The handle of a quarter-turn valve locks against this part, which passes the torque on to the valve's body. Heights are from the pipe's axis, along the stem.

- Body: a disc 69 mm across and 20 mm thick, edges broken 0.3 mm; bosses on its faces reach out to 24.8 mm.
- Hub: 22.9 mm across, from 35 to 66.5 mm, turning inside this part.
- Rod: 10 mm, crossing the hub at 58 mm. It swings 90 degrees, from along the pipe to across it, and needs stops at both ends. It must be able to enter with the hub.
- Rod's tip: 6.9 mm, opposite the handle, reaching 14.7 mm from the stem's axis and drawn back to 10.7 mm. It locks at both ends and midway.
- An M5 set screw enters the hub at 42 mm, opposite the rod's open position.
- Torque 13 N m; daily hosing.
- This part has to be held down by its neighbours.
- 5,000 a year.

A sleeve does all of this, so it starts as stainless 304 tube, 30 mm outside and 23 mm inside, then is milled and drilled.

A slot leaves two legs 20.1 mm apart astride the body. Their faces are flat to 7 mm each side of the middle and then slope away, by about 0.035 mm at the legs' edges, so that under torque they lie flat instead of biting on an edge. The leg roots have a 0.8 mm radius. I estimate near 400 MPa in those corners at 13 N m, so the tube must stay as cold drawn.

The cut-out is open at the top, which lets the rod drop in with the hub. Its end faces stop the rod with 0.1 mm of play. Its floor, at 52.8 mm, lies 0.2 mm under the rod, which therefore holds the sleeve down.

Three 7 mm lock holes sit 45 degrees apart, with about 1.9 mm of wall between them at the bore. A 6 mm hole lets the set screw through.

The part in CadQuery (millimetres):

```python
"""Housing. Stem along Z from the pipe's axis; the rod swings from -Y to -X."""

import math

import cadquery as cq

EDGE = 0.3
PLAY = 0.1
FLANGE = 10
HOUSING_D, HOUSING_BORE = 30, 23
LEG_END, HOUSING_TOP = 29.5, 65
LEG_GAP = 2 * FLANGE + PLAY
LEG_LAND, LEG_FLARE = 14, 0.06  # eased beyond the land, so that under torque a leg lies flat on the flange
LEG_CHAMFER, LEG_ROOT = 0.8, 0.8
SADDLE = 34.4  # floor of the slot, whose round roots sit on the body's rim
CUT_FLOOR = 52.8
ROD_HEIGHT = 58
SWING = 90
LOCKS, LOCK_HOLE = 3, 7  # open, half open and shut
KEY_HOLE = 6  # gives way to the set screw
SET_HEIGHT = 42  # where the set screw enters the hub
ROD_D = 10  # wire as cold drawn, with a yield of 400 MPa
STOP_FACE = ROD_D / 2 + PLAY
LEG_FACE = [(LEG_LAND, LEG_GAP / 2 + LEG_FLARE), (LEG_LAND / 2, LEG_GAP / 2),
            (-LEG_LAND / 2, LEG_GAP / 2), (-LEG_LAND, LEG_GAP / 2 + LEG_FLARE)]
LOCK_ANGLES = [math.radians(SWING * k / (LOCKS - 1)) for k in range(LOCKS)]
LOCK_WAYS = [cq.Vector(math.sin(a), math.cos(a), 0) for a in LOCK_ANGLES]
SET_PLANE = cq.Plane(origin=(0, 0, SET_HEIGHT), xDir=(0, 0, 1), normal=LOCK_WAYS[0])

housing = (
    cq.Workplane("XY", origin=(0, 0, LEG_END))
    .circle(HOUSING_D / 2)
    .circle(HOUSING_BORE / 2)
    .extrude(HOUSING_TOP - LEG_END)
)
housing = housing.faces("<Z").edges(cq.selectors.RadiusNthSelector(-1)).chamfer(LEG_CHAMFER)
housing = housing.faces(">Z").edges().chamfer(EDGE)

# Slot that leaves a leg on each side of the body, with a round root and a lead-in
slot = (
    cq.Workplane("XY", origin=(0, 0, LEG_END))
    .polyline(LEG_FACE + [(-x, -y) for x, y in LEG_FACE])
    .close()
    .extrude(SADDLE - LEG_END)
    .union(
        cq.Workplane("XY", origin=(0, 0, LEG_END))
        .rect(2 * HOUSING_D, LEG_GAP - 4 * LEG_ROOT)
        .extrude(SADDLE - LEG_END)
    )
    .faces(">Z")
    .edges()
    .fillet(LEG_ROOT)
)
housing = housing.cut(slot)
housing = housing.faces("<Z").edges("%LINE").chamfer(EDGE)

# Cut-out whose ends stop the rod at open and shut
housing = housing.cut(
    cq.Workplane("XY")
    .box(HOUSING_D, HOUSING_D, HOUSING_D, centered=False)
    .translate((STOP_FACE - HOUSING_D, STOP_FACE - HOUSING_D, CUT_FLOOR))
)

# Lock holes for the rod's tip, opposite the cut-out
for way in LOCK_WAYS:
    lock_plane = cq.Plane(origin=(0, 0, ROD_HEIGHT), xDir=(0, 0, 1), normal=way)
    housing = housing.cut(cq.Workplane(lock_plane).circle(LOCK_HOLE / 2).extrude(HOUSING_D))
housing = housing.cut(cq.Workplane(SET_PLANE).circle(KEY_HOLE / 2).extrude(HOUSING_D))

result = housing
```
